A dispensing machine's table stands in front of the column stand that carries its robot, and the two must not shift against each other. This part joins them at each end of the table, so 40 are needed a year. The gap from the back of the table leg to the front of the column is 120 mm. Both faces have upright 10 mm undercut slots in line with each other. The leg has key access to two points in its slot, 45 mm apart in height. The finished table is pushed up to the stand, so at the column only the corners above and below the part can be reached. A blow on the table's stop button can send 250 N along it.

The gap sets the length: 120 mm, sawn square at both ends. The section is 45 x 90 mm slotted profile in 6063-T6, stood on edge. Its two cores then lie one above the other, 45 mm apart, and match the two points in the leg. Two screws at different heights also keep the table from tilting against the stand, which one would not.

Only the leg end is tapped, M8 and 24 mm deep in both cores. Screw heads at the other end could not enter the column's slot once the table is pushed up, so that end stays plain. It is held by corner brackets, for which the profile already has a slot along its top and its underside.

The 250 N is small for two M8 screws. Sawing, and tapping in a jig, is all the work, as the profile's own 6.8 mm bores are the right size for an M8 tap, and the surface is anodised.

CAD program (build123d, mm):

```python
"""Tie. It runs along z from its leg end at z = 0 to the column; x is up in the machine."""

import math
from build123d import *

X, Y, Z = Vector(1, 0, 0), Vector(0, 1, 0), Vector(0, 0, 1)
SIDES = (-1, 1)
PITCH = {3: 0.5, 4: 0.7, 5: 0.8, 6: 1, 8: 1.25, 10: 1.5, 12: 1.75, 16: 2}  # ISO 261, coarse
CELL = 45
HALF = CELL / 2
LIP, SLOT_DEEP, CORE_BORE, PROFILE_R = 4.5, 13.5, 6.8, 3
LIGHT_WALL, HEAVY_WALL = 2, 5  # this part is of the light series
SLOT = [(5.6, 0), (5, 0.6), (5, LIP), (10.5, LIP), (10.5, 9.5), (6.5, SLOT_DEEP)]
CORE, KEY_HOLE, END_TAP = 15, 7, 24
TABLE_W = 765
BEAM_Y = 975
BEAM_FRONT = BEAM_Y - 2 * CELL
POINT = math.tan(math.radians(31))  # depth of a 118 degree drill's point over its radius
hole_table = []


def at(point, z=Z, x=None):
    """A place with its z axis, and its x axis if that matters."""
    return Plane(Vector(point), x_dir=x, z_dir=z).location


def grid(a, b):
    return [(i * a, j * b) for i in SIDES for j in SIDES]


def pair(a):
    return [(-a, 0), (a, 0)]


def mirrored(half):
    return half + [(-a, b) for a, b in reversed(half)]


def rods(points, way, d, length, mode=Mode.ADD):
    with Locations(*[at(p, way) for p in points]):
        Cylinder(d / 2, length, align=(Align.CENTER, Align.CENTER, Align.MIN), mode=mode)


def listed(kind, points, out, d, depth, **more):
    hole_table.extend(dict(kind=kind, at=Vector(p), out=Vector(out), d=d, depth=depth, **more) for p in points)


def cones(points, out, top, bottom, depth):
    with Locations(*[at(p, -out) for p in points]):
        Cone(top / 2, bottom / 2, depth, align=(Align.CENTER, Align.CENTER, Align.MIN), mode=Mode.SUBTRACT)


def drilled(points, out, d, depth, through=True):
    """Holes whose mouths face along out; a blind one ends in the drill's point."""
    rods(points, -out, d, depth, Mode.SUBTRACT)
    if not through:
        cones([Vector(p) - out * depth for p in points], out, d, 0, d / 2 * POINT)
    listed("drill", points, out, d, depth, through=through)


def tapped(points, out, m, depth, through=False, pitch=None, core=None):
    """Threads, over a core hole that is three pitches deeper."""
    pitch = pitch or PITCH[m]
    core = core or round((m - pitch) * 10 + 0.01) / 10
    deep = depth if through else depth + 3 * pitch
    drilled(points, out, core, deep, through)
    rods(points, -out, m, depth, Mode.SUBTRACT)
    listed("tap", points, out, m, depth, through=through, pitch=pitch)


def cells(n):
    return [(k + 0.5 - n / 2) * CELL for k in range(n)]


def profile_section(nx, ny):
    w, h = nx * CELL, ny * CELL
    mouths = [Location((x, j * h / 2), 90 + 90 * j) for x in cells(nx) for j in SIDES] + [Location((i * w / 2, y), 90 * i) for y in cells(ny) for i in SIDES]
    cores = [(x, y) for x in cells(nx) for y in cells(ny)]
    wall = HEAVY_WALL if ny > 1 else LIGHT_WALL
    (side, knee), (floor, _) = SLOT[-2:]
    with BuildSketch() as section:
        RectangleRounded(w, h, PROFILE_R)
        RectangleRounded(w - 2 * wall, h - 2 * wall, 1, mode=Mode.SUBTRACT)
        with Locations(mouths):
            Polygon(*mirrored([(side + wall, 0), (side + wall, knee + 0.4 * wall), (floor + 0.4 * wall, SLOT_DEEP + wall)]), align=None)
        if wall == HEAVY_WALL:
            with Locations(grid(w / 2 - 1.5 * wall, h / 2 - 1.5 * wall)):
                Rectangle(2 * wall, 2 * wall)
        with Locations(cores):
            Rectangle(CORE, CORE)
        with Locations(mouths):
            Polygon(*mirrored(SLOT), align=None, mode=Mode.SUBTRACT)
        with Locations(cores):
            Circle(CORE_BORE / 2, mode=Mode.SUBTRACT)
    return section.sketch


TWO = pair(HALF)
nx = 2
ny = 1
length = BEAM_FRONT - TABLE_W
low = TWO
high = ()
keys_x = ()
keys_y = ()

section = profile_section(nx, ny)
with BuildPart() as part:
    extrude(section, amount=length)
    for bores, z, out in ((low, 0, -Z), (high, length, Z)):
        if bores:
            tapped([(x, y, z) for x, y in bores], out, 8, END_TAP)
    if keys_x:
        drilled([(nx * HALF, y, z) for y, z in keys_x], X, KEY_HOLE, nx * CELL - SLOT_DEEP + 1)
    if keys_y:
        drilled([(x, ny * HALF, z) for x, z in keys_y], Y, KEY_HOLE, ny * CELL - SLOT_DEEP + 1)

result = part.part
```
